The weld cable plugs into the back of a robot tool, on an end piece that stands 49 mm behind the tool's rear plate. A housing carries the end piece on one side. This part props its free side.

What it has to do:
- Span the 49 mm between end piece and plate.
- Take an M5 x 20 screw through the end piece, which is 8 mm thick. That screw's axis is the datum.
- Take an M4 screw through the plate, 2 mm toward the housing and 3.5 mm below the datum, reaching 10 mm in.
- Go no further than the housing, 7.5 mm to one side, and keep clear of air couplings 7.9 above and 11.7 below.
- Stand a cable drag of 100 N, sideways at the plug, 68.5 mm from the plate.

400 a year, in an oily place.

Two faces at a fixed distance and a screw in each: a plain square bar is enough. It is milled from 6061-T6 and anodised against the oil.

The section is 15 × 15, centred on the M5 screw. That reaches the housing's flank and leaves 0.4 mm under the upper coupling. If the bar had to take the cable's drag alone, it would see 100 × 68.5/562 = 12 MPa, so strength doesn't ask for more.

The M5 thread is 13.5 deep for the 12 mm of screw that arrives, the M4 thread 11.5 for 10. The M4 hole keeps 2 mm of wall below it.

The two screws lie 4 mm out of line, but that alone doesn't square the bar. They pass through clearance holes, 5.5 mm in the end piece and 4.5 mm in the plate, so each has 0.25 mm of play to any side, and 0.5 mm over 4 mm lets the bar turn by 7°. The housing's flank squares it: hold the bar flat against the flank while both screws are tightened, and no dowel is needed.

The part in build123d (millimetres):

```python
"""Support bar."""

import math
from build123d import *

PITCH = {2.5: 0.45, 3: 0.5, 4: 0.7, 5: 0.8, 6: 1, 8: 1.25}  # ISO metric coarse
TAP_DRILL = {2.5: 2.05, 3: 2.5, 4: 3.3, 5: 4.2, 6: 5, 8: 6.8}
BASE_W = 77
CARRIAGE_Y = (93, 233)
SIDE_T = 4
INNER_X = BASE_W / 2 - SIDE_T
COVER_Y = (26, 44)
SUPPORT_W, SUPPORT_Z = 15, (53, 68)
SUPPORT_SCREW = (INNER_X - SUPPORT_W / 2, SUPPORT_Z[0] + SUPPORT_W / 2)
SUPPORT_STAY = (25, 57)
SUPPORT_AT = Vector(SUPPORT_SCREW[0], COVER_Y[1], SUPPORT_SCREW[1])
STANDING = (Align.CENTER, Align.CENTER, Align.MIN)


def slab(o, x, y, z, mode=Mode.ADD):
    """A box between three pairs of limits."""
    with Locations(Vector(sum(x), sum(y), sum(z)) / 2 - o):
        Box(*(abs(b - a) for a, b in (x, y, z)), mode=mode)


def mouths(o, axis, spots, start, end):
    """Places at station `start` of that axis, looking toward `end`."""
    k = "xyz".index(axis)
    way = Vector(*[math.copysign(1, end - start) * (i == k) for i in range(3)])
    return Locations(*[Plane(Vector(*spot[:k], start, *spot[k:]) - o, z_dir=way) for spot in spots])


def holes(o, axis, spots, d, start, end, lead=0):
    """Plain holes, with a 45 degree chamfer of width `lead` at their mouths."""
    with mouths(o, axis, spots, start, end):
        Cylinder(d / 2, abs(end - start), align=STANDING, mode=Mode.SUBTRACT)
        if lead:
            Cone(d / 2 + lead, d / 2, lead, align=STANDING, mode=Mode.SUBTRACT)


def tapped(o, axis, spots, m, start, depth):
    """Blind threads; `depth` has the sign of the way in, and the tap drill goes two pitches further."""
    holes(o, axis, spots, TAP_DRILL[m], start, start + depth + math.copysign(2 * PITCH[m], depth))
    holes(o, axis, spots, m, start, start + depth)


o, y = SUPPORT_AT, (COVER_Y[1], CARRIAGE_Y[0])
with BuildPart() as bar:
    slab(o, (INNER_X - SUPPORT_W, INNER_X), y, SUPPORT_Z)
    tapped(o, "y", [SUPPORT_SCREW], 5, y[0], 13.5)
    tapped(o, "y", [SUPPORT_STAY], 4, y[1], -11.5)

result = bar.part
```
